- Mounts an air gripper on a robot's tool flange. Datum: the flange face and its axis.
- Flange to ISO 9409-1-31.5-4-M5: bore Ø20 H7, 6 deep; four M5 threads, 8 deep, on Ø31.5 at 45°; a Ø5 diamond locating pin on the same circle at 0°, its lands across the radius, standing 18 out of the face.
- Gripper: base 56 x 28, crossed by the body, 28 x 54, whose underside lies in the same plane; spigot Ø12 x 3, four M4 screws at 44 x 16, and a hole for the same Ø5 pin, 4 deep.
- The gripper's base is flat and covers the middle of the joint.
- Load: 1 kg held 167 beyond the gripper's base, and the gripper's own 0.43 kg, fingers included, centred about 53 beyond it, at up to 4.6 g.
- Handled often when tools are changed. 1,200 a year.

The two screw patterns don't match, so the adapter is screwed to the flange first and the gripper to the adapter. The moment at the flange is about 45 N × 0.182 m = 8.2 N m from the load and 19 N × 0.068 m = 1.3 N m from the gripper, 9.5 N m in all, which 6061 carries easily. It is round, so it is turned from bar, then drilled, and anodised against handling.

A Ø20 spigot, 4 mm long, centres it in the flange. A Ø12 bore right through centres the gripper. The pin passes through a reamed hole and 3 mm on into the gripper, so one pin clocks all three parts.

The thickness is 15 mm. The M5 heads sink into counterbores 5.5 mm deep, below the gripper's base, with 9.5 mm of metal under them. The M4 threads are 9 mm deep. About 4 mm of wall stays between a counterbore and the nearest M4 hole. At Ø63 the disc supports the gripper's whole base.

CAD program (CadQuery, mm):

```python
"""Gripper adapter."""

from math import radians, tan
import cadquery as cq

FIT = 0.03
EDGE = 0.3
PITCH = {4: 0.7}
CLEAR = {5: 5.5}

spigot, flange, bore = (20 - FIT) / 2, 63 / 2, 12 / 2

outside = [
    (spigot - EDGE, -4), (spigot, -4 + EDGE), (spigot, 0),
    (flange - EDGE, 0), (flange, EDGE), (flange, 15 - EDGE), (flange - EDGE, 15),
]
inside = [(bore + EDGE, -4), (bore, -4 + EDGE), (bore, 15 - EDGE), (bore + EDGE, 15)]

part = (
    cq.Workplane("XZ")
    .polyline(outside + inside[::-1])
    .close()
    .revolve(360, (0, 0), (0, 1))
)

# counterbores and flange screws
part = (
    part.copyWorkplane(cq.Workplane("XY", origin=(0, 0, 15)))
    .polarArray(31.5 / 2, 45, 360, 4)
    .cboreHole(CLEAR[5], 10, 15 - 9.5)
)

# pin hole
part = (
    part.copyWorkplane(cq.Workplane("XY", origin=(0, 0, 15)))
    .pushPoints([(31.5 / 2, 0)])
    .hole(5)
)

# gripper screws
r = 4 / 2
core = r - PITCH[4] / 2
floor = 6 - 2 * PITCH[4]
tap = (
    cq.Workplane("XZ")
    .polyline([
        (0, 15), (r, 15), (r, 6), (core, 6), (core, floor),
        (0, floor - core * tan(radians(20))),
    ])
    .close()
    .revolve(360, (0, 0), (0, 1))
    .val()
)
gripper_screws = cq.Workplane("XY").rarray(44, 16, 2, 2).eachpoint(lambda loc: tap.moved(loc))

result = part.cut(gripper_screws)
```
